- Holds the lower end of a drone's antenna mast upright on a flat plate. Datum: mast axis, plate's top face, nose toward -y.
- Mast: tube of 8 mm outside diameter, ±0.1 as bought. It must come out for transport.
- Plate: four M3 countersunk screws rise through it on a 20 mm square. Their lock nuts, 5.5 mm across flats, sit on this part.
- Two airframe arms pass 5.9 mm from the axes of the two rear screws.
- Load: about 50 g on the mast at 4 g, 2 N, taken at 111 mm height.
- Dry weather; 500 a year.

The tube's scatter rules out a plain push fit, and the mast must come out, so I use a slit clamp. It is turned from 6061 bar, then milled, tumbled and anodised.

The socket is 8.1 mm wide and 13 mm deep in a 10 mm stalk. An M2.5 screw through an ear at 13 mm height closes it. On the thinnest tube, 7.9 mm, the slit closes by π x 0.2 = 0.63 mm at the band, whose middle lies 4.7 mm from the mast's axis. The ear's tips, 10 mm out, swing further: 0.63 x 10 / 4.7 = 1.3 mm. The slit is 1.5 mm wide, so the jaws never meet before they grip. A 20 mm saw cuts it and stops 0.5 mm above the base.

At the socket's floor the load bends the stalk by 2 x 107 = 214 N mm, about 4 MPa.

The base is 2.5 mm thick, with four round lobes of 3.6 mm radius. They carry the nuts' corners and clear the arms by 2 mm. A 1.5 mm cove joins stalk and base.

CAD program (OpenSCAD, mm):

```openscad
// Mast foot.

$fn = 96;

M3_CLEAR = 3.2;
M25_CLEAR = 2.7;
LEAD_IN = 0.3;
MAST_D = 8;
MAST_PLAY = 0.1;
MAST_PITCH = 20;
MAST_LOBE_R = 3.6;
MAST_BASE_T = 2.5;
MAST_HUB_D = 15;
SOCKET_D = 10;
BAND_D = 10.6;
EAR_W = 8;
EAR_H = 6;
EAR_REACH = 10;
EAR_SCREW_AT = 6.9;
SLIT_W = 1.5;
SLIT_SAW = 20;
SLIT_REACH = 2.8;  // the jaws stay apart on the thinnest tube
FOOT_H = 17;
FOOT_EAR_Z = 13;
FOOT_SOCKET = 13;
FOOT_COVE = 1.5;
eps = 0.01;

// Rounds the inner corners of a 2D shape.
module fillet_inner(radius) {
    offset(r = -radius) offset(delta = radius) children();
}

// A hub with four round-ended lobes on the diagonals.
module lobed(hub_d, reach, lobe_r, blend) {
    fillet_inner(blend) {
        circle(d = hub_d);
        for (angle = [45, 135])
            rotate(angle) hull()
                for (side = [-1, 1])
                    translate([side * reach, 0]) circle(lobe_r);
    }
}

// The band round a mast socket with its ear, seen along the mast.
module clamp_band() {
    corner_r = 1;
    fillet_inner(2.1) {
        circle(d = BAND_D);
        hull() {
            translate([-EAR_W / 2, -1]) square([EAR_W, 1]);
            for (side = [-1, 1])
                translate([side * (EAR_W / 2 - corner_r), corner_r - EAR_REACH])
                    circle(corner_r);
        }
    }
}

// Socket, slit and screw hole at the open end of the mast foot.
module mast_clamp_cuts(top, ear_z, depth) {
    bore = (MAST_D + MAST_PLAY) / 2;
    rotate_extrude()
        polygon([
            [0, top + eps], [bore + LEAD_IN, top + eps], [bore + LEAD_IN, top],
            [bore, top - LEAD_IN], [bore, top - depth], [0, top - depth]
        ]);

    rotate([90, 0, 90])
        linear_extrude(SLIT_W, center = true)
            hull()
                for (z = [ear_z, ear_z + SLIT_SAW])
                    translate([-SLIT_SAW / 2 - SLIT_REACH, z]) circle(d = SLIT_SAW);

    for (hole = [[M25_CLEAR, -1], [2.5, 1]])
        translate([0, -EAR_SCREW_AT, ear_z])
            rotate([0, 90 * hole[1], 0])
                cylinder(d = hole[0], h = EAR_W);
}

// The mast socket's body, with a cove where it meets the base.
module socket_body() {
    cove_x = SOCKET_D / 2 + FOOT_COVE;
    cove_z = MAST_BASE_T + FOOT_COVE;
    rotate_extrude()
        polygon(concat(
            [[0, 0], [MAST_HUB_D / 2 - 0.5, 0], [MAST_HUB_D / 2 - 0.5, MAST_BASE_T]],
            [for (i = [0 : 24])
                let (a = 270 - 90 * i / 24)
                [cove_x + FOOT_COVE * cos(a), cove_z + FOOT_COVE * sin(a)]],
            [[SOCKET_D / 2, FOOT_H], [0, FOOT_H]]
        ));
}

module foot() {
    difference() {
        union() {
            linear_extrude(MAST_BASE_T)
                lobed(MAST_HUB_D, MAST_PITCH / sqrt(2), MAST_LOBE_R, 3);
            socket_body();
            translate([0, 0, FOOT_EAR_Z - EAR_H / 2])
                linear_extrude(EAR_H) clamp_band();
        }
        mast_clamp_cuts(FOOT_H, FOOT_EAR_Z, FOOT_SOCKET);
        for (sx = [-1, 1], sy = [-1, 1])
            translate([sx * MAST_PITCH / 2, sy * MAST_PITCH / 2, -eps])
                cylinder(d = M3_CLEAR, h = MAST_BASE_T + 2 * eps);
    }
}

foot();
```
